A welding robot's turret turns on a reducer above its pedestal, and the gap between them needs a guard against spatter and fingers. Heights count from the shoulder below the pedestal's round rim. The rim is 225 mm across and 16 high, with ten M5 tapped holes evenly round it at 8; the turret's underside is at 69, and below it a 222 mm flange turns between 47 and 69, with screw heads inside that diameter. The guard stays still and carries no load, nothing limits it outwards for 15 mm, and 400 are needed a year.

This is a thin fixed wall that must sit true on the rim and miss a turning flange. I cut a strip of 2 mm S235 by laser, about 711 mm long with its ten 5.5 mm holes, roll it to a ring and paint it. A ring turned from solid would be nearly all chips.

The inside radius is 112.55 mm, 0.05 over the rim's. The seam stays open by 2 mm, so the screws can draw the ring onto the rim even if it is rolled slightly large. The turning flange then has 1.55 mm of air all round.

At 66 mm high, the ring stands on the shoulder and ends 3 mm under the turret. That covers the flange and its screws without touching anything that moves.

CAD program (OpenSCAD, mm):

```openscad
// Guard ring. Heights here count from the pedestal's foot; the shoulder that the ring stands on is at 234.

$fn = 96;
eps = 0.01;

CLEAR = 5.5;  // M5

RIM_D = 225;
GUARD_Z = 234;
GUARD_H = 66;
GUARD_T = 2;
GUARD_GAP = 2;
GUARD_SCREWS = 10;
GUARD_SCREW_Z = 242;
GUARD_R = RIM_D / 2 + 0.05;

// The holes for the screws that go into tapped ones.
module clearance(depth, rise) {
    for (k = [0 : GUARD_SCREWS - 1])
        rotate([0, 0, (180 + 360 * k) / GUARD_SCREWS])
            translate([RIM_D / 2 - depth, 0, GUARD_SCREW_Z])
                rotate([0, 90, 0])
                    cylinder(d = CLEAR, h = depth + rise);
}

module guard() {
    difference() {
        translate([0, 0, GUARD_Z])
            linear_extrude(GUARD_H)
                difference() {
                    circle(GUARD_R + GUARD_T, $fn = 360);
                    circle(GUARD_R, $fn = 360);
                    square([RIM_D, GUARD_GAP]);  // an open seam lets the screws draw it onto the rim
                }
        clearance(depth = 1, rise = GUARD_T + 1);
    }
}

guard();
```
